Two of these links join the cranks of a tabletop arm linkage to its output pivot. Each link holds a bronze bush at either end, with the bush axes parallel and 180 mm apart. A bush is 9.53 mm in diameter and must stay fixed in the link; its 18 mm flange lies against one face, and its body reaches 6.95 mm beyond that flange. The body must stand clear of the link's other face, because the bush alone sets the end play. The worst load is about 95 N along the link, when a patient pushes against the end of travel. The linkage works indoors, and 40 links are needed a year.

Strength decides little here. At a bush hole the section is (25.4 − 9.5) × 6.35 = 101 mm², so 95 N gives under 1 MPa. Squareness of the pivots and the bush length decide instead.

The link is a straight bar of 6061-T6 plate, 205.4 mm long and 25.4 mm wide, with 4 mm corner radii. The width seats the whole 18 mm flange and leaves 8 mm of metal beside each hole. At 6.35 mm thick it lets the bush stand 0.6 mm proud, enough even for plate 8% over size.

The outline is cut from plate, which needs no tooling at 40 a year. Both holes are then reamed to 9.5 mm in one jig, which fixes the 180 mm and gives a 0.03 mm press fit. Anodising protects the surface.

The model, in build123d:

```python
"""Coupler."""

import math
from build123d import *

RIGHT_RANGE = (0, 66)
LEFT_PARKED = 102
BAR_W, BAR_T, BAR_ROUND = 25.4, 6.35, 4
LONG, SHORT, LINK = 360, 90, 180
TIP_TAIL = 37
SPARE_HOLE_AT = 244
SPARE_HOLE_D = 6
BUSH_D = 9.5
STOP_AT = 186
STOP_PITCH = 18
CRANK_OPENING, BUFFER_AT, BUFFER, CRANK_FILLET = LEFT_PARKED - RIGHT_RANGE[0], 75, (20, 7.4, 8), 8
BUFFER_ANGLE = -CRANK_OPENING - math.degrees(math.asin((BAR_W + BUFFER[0]) / 2 / BUFFER_AT))
CASTER_PITCH = 56
TOWER_FRONT = 36
FRAME_SCREWS, FRAME_SPARES = (48, 68, 88), (115, 145)
SLEEVE_D = 12
SHAFT_D = 8
SET_SCREW_D = 3
HOME_R = 30
HOME_D = 3
CLEAR = {2: 2.4, 3: 3.4, 4: 4.5, 5: 5.5, 6: 6.6}
UP = (Align.CENTER, Align.CENTER, Align.MIN)


def polar(r, angle):
    return Vector(r * math.cos(math.radians(angle)), r * math.sin(math.radians(angle)))


def frame(origin, x_dir, z_dir):
    return Plane(origin, x_dir=x_dir, z_dir=z_dir).location


FLIP = Rot(180, 0, 0)


def rod(at, d, start, end, mode=Mode.ADD):
    with Locations(at * Pos(0, 0, min(start, end))):
        Cylinder(d / 2, abs(end - start), align=UP, mode=mode)


def bore(at, d, start, end, lead_in=0.0):
    """A hole along z of `at`, entered at `start`."""
    rod(at, d, start, end, Mode.SUBTRACT)
    if lead_in:
        with Locations(at * Pos(0, 0, start) * (FLIP if end < start else Pos())):
            Cone(d / 2 + lead_in, d / 2, lead_in, align=UP, mode=Mode.SUBTRACT)


def around(width):
    return -width / 2, width / 2


HALF = BAR_W / 2
BARS = {
    "long_bar": (-HALF, LONG + HALF, [(0, BUSH_D, "ream"), (SHORT, BUSH_D, "ream"), (LONG, BUSH_D, "ream"), *((STOP_AT + x, 4, "tap") for x in around(STOP_PITCH))]),
    "tip_bar": (-HALF, LONG + TIP_TAIL, [(0, 6, "tap"), (SPARE_HOLE_AT, SPARE_HOLE_D, "drill"), (LONG - SHORT, 5, "tap"), (LONG, 5, "tap"),
                                         (LONG - CASTER_PITCH / 2, CLEAR[5], "drill"), (LONG + CASTER_PITCH / 2, CLEAR[5], "drill")]),
    "parallel_bar": (-HALF, LONG - SHORT + HALF, [(0, BUSH_D, "ream"), (LONG - SHORT, BUSH_D, "ream")]),
    "short_bar": (-HALF, SHORT + HALF, [(0, 5, "tap"), (SHORT, 5, "tap")]),
    "coupler": (-HALF, LINK + HALF, [(0, BUSH_D, "ream"), (LINK, BUSH_D, "ream")]),
    "lower_crank": (-HALF, LINK + HALF, [(0, SLEEVE_D, "ream"), (HOME_R, HOME_D, "drill"), (LINK, 5, "tap")]),
    "upper_crank": (-HALF, LINK + HALF, [(0, SHAFT_D, "ream"), (HOME_R, HOME_D, "drill"), (LINK, 5, "tap")]),
    "frame_bar": (TOWER_FRONT + 1, LINK + HALF, [*((x, CLEAR[4], "drill") for x in FRAME_SCREWS + FRAME_SPARES), (LINK, CLEAR[5], "drill")]),
}
SET_SCREW_AT = frame((0, 0, BAR_T / 2), (0, 1, 0), (-1, 0, 0))


def bar_outline(name):
    start, end, _ = BARS[name]
    with BuildSketch() as outline:
        with Locations(((start + end) / 2, 0)):
            RectangleRounded(end - start, BAR_W, BAR_ROUND)
        if name == "upper_crank":  # the arm that carries the buffer
            with Locations(Rot(0, 0, BUFFER_ANGLE) * Pos((BUFFER_AT + HALF) / 2, 0)):
                RectangleRounded(BUFFER_AT + HALF, BAR_W - 0.2, BAR_ROUND)
            fillet(outline.vertices().sort_by_distance(polar(BAR_W, BUFFER_ANGLE / 2))[0], CRANK_FILLET)
    return outline.sketch


name = "coupler"
thickness = BAR_T

with BuildPart() as bar:
    extrude(bar_outline(name), thickness)
    for x, d, _ in BARS[name][2]:
        bore(Pos(x, 0), d, 0, thickness)
    if name.endswith("crank"):
        bore(SET_SCREW_AT, SET_SCREW_D, 0, BAR_W)

result = bar.part
```
